Under each corner of a lifting deck, one piece must take the lift cylinder's push and the guide post's side force, and offer an M20 thread for a hoist ring. Measure from the deck's centre; z = 0 is the deck's underside.

- Cylinder head: 72 mm across, pushing up at (750, 455) with 22 kN, or 37 at most while the corners level out at the top, held by one M20 bolt from above.
- Guide: a 24 mm collar at (380, 440) needs 0.5 mm of float all round. When the deck is down, it rests there on a 90 mm ring.
- Cross beams, 8 mm thick, centred at x = 474, 636 and 864, can be slotted from below. A long beam's face is at y = 590. A hatch rib reaches y = 364.
- Access from above: x = 685 to 815, y = 395 to 515.
- Soffit: a 5 mm sheet closes the deck's underside from x = 880 outward, from z = 0 up.
- Height encoder: its draw wire comes straight up and is fastened to the underside at (555, 440).

The four rings together must lift the 2.1 t vehicle. Eighty a year, for both hands.

All three jobs lie close together at one level, so a single flat plate does them. It slides into slots in the three cross beams and is welded to them and to the long beam.

It is 25 mm S355. The cylinder pushes midway between two beams, 220 mm apart. At the bolt hole the plate then bends at no more than about 37 kN × 220 / 4 / 18,000 mm³ = 113 MPa. The thickness also gives the hoist ring 25 mm of M20 thread.

The plate starts at x = 335 and y = 395, which just covers the 90 mm rest ring and stays 31 mm clear of the rib. It ends at x = 878, 2 mm short of the soffit. The collar's hole is 25 mm, for the 0.5 mm of float. The hoist thread at (792, 491) lies within reach from above, beside the cylinder's bolt.

The outline is cut by laser. The collar's hole and both threads are made after welding, so heat can't shift them. Turned over, the plate fits the other hand.

Without a hole of its own, the height encoder's wire would have nothing to hold it. So a 3.3 mm hole is drilled at (555, 440) and tapped M4, 10 mm deep from the deck's underside. A blind hole would end up on top when the plate is turned over, so this one goes right through. The program shows it before tapping, because the tapped side depends on the hand.

CAD program (CadQuery, mm):

```python
"""Lift seat."""

import cadquery as cq

LIFT_AT = (750, 455)
BEAM, LONG_BEAMS, CROSS_BEAMS = 8, (594, 800), (474, 636, 864)
SEAT, SEAT_X, SEAT_FROM, HOIST_AT = 25, (335, 880), 395, (792, 491)
GUIDE_AT = (380, 440)
COLLAR_HOLE = 25
HEIGHT_SENSOR_AT, WIRE_DRILL = (555, 440), 3.3  # tapped M4 after welding, 10 deep from the deck's underside


def holes(plate, diameter, points):
    """Round holes right through a plate. A hole at a screw's major diameter is tapped."""
    return plate.cut(cq.Workplane("XY").pushPoints(points).circle(diameter / 2).extrude(SEAT))


BAY_X, BAY_Y = CROSS_BEAMS[0] - BEAM / 2, LONG_BEAMS[0] - BEAM / 2


def make_lift_seat():
    """Takes a cylinder's head, a guide post and, through the small hatch, an M20 hoist ring for the deck or the whole vehicle."""
    seat = (
        cq.Workplane("XY")
        .polyline([
            (SEAT_X[0], SEAT_FROM),
            (SEAT_X[1] - 2, SEAT_FROM),
            (SEAT_X[1] - 2, BAY_Y),
            (BAY_X - 10, BAY_Y),
            (SEAT_X[0], GUIDE_AT[1] + 45),
        ])
        .close()
        .extrude(SEAT)
    )
    seat = holes(seat, 22, [LIFT_AT])
    seat = holes(seat, COLLAR_HOLE, [GUIDE_AT])
    seat = holes(seat, 20, [HOIST_AT])
    seat = holes(seat, WIRE_DRILL, [HEIGHT_SENSOR_AT])  # right through, so that the plate still fits either hand
    return seat


result = make_lift_seat()
```
